- Guides a locating pin that brings a detachable conveyor back to the same place on a wheeled machine.
- Datum: the underside of a 6 mm steel cross beam, on the pin's axis. The beam has a 19 mm hole there.
- The pin is 17.94 mm in diameter and drops through from above.
- Below, a 30 mm round post with an 18 mm bore takes the pin's tip. Its top face is 41 mm under the datum.
- The beam's side flanges reach 38 mm down. The post must slide in under them from the side.
- A hand-tightened M10 stud inside the pin presses beam, sleeve and post together with about 5 kN.
- Two pins, 730 mm apart, work as a pair.
- Indoor use; 200 a year.

The pin needs a true bore that stays in line with its partner 730 mm away. The beam's 19 mm hole is too loose to locate it, so the sleeve does.

I saw it from 30 mm round S235 bar, which welds well to the steel beam and matches the post's diameter. The bore is drilled and reamed to 18 mm only after welding, since the heat would pull a finished bore out of round and out of line. That leaves 0.06 mm of play on the pin. Both sleeves and both posts are reamed in the same jig, since with that play their spacings may differ by only about 0.12 mm.

The length is 41 mm. The sleeve then ends 3 mm below the beam's flanges, so the post passes under them and meets the sleeve face to face. The 6 mm wall gives 452 mm² of end face, and 5 kN of clamping presses on it with 11 MPa.

CAD program (FreeCAD, mm):

```python
"""Dock sleeve. z = 0 is the floor; the beam's underside, the datum, is at z = 131."""

import FreeCAD as App
import Part
from FreeCAD import Vector

BASE_Z = 145
BASE_T = 8
BEAM_T = 6
UNDER_BASE = BASE_Z - BASE_T
DOCK_POST_D = 30
DOCK_POST_Z = 90
DOCK_BORE = 18


def barrel(d, z0, z1, bore):
    outer = Part.makeCylinder(d / 2, z1 - z0, Vector(0, 0, z0))
    inner = Part.makeCylinder(bore / 2, z1 - z0, Vector(0, 0, z0))
    return outer.cut(inner)


result = barrel(DOCK_POST_D, DOCK_POST_Z, UNDER_BASE - BEAM_T, bore=DOCK_BORE)
Part.show(result)
```
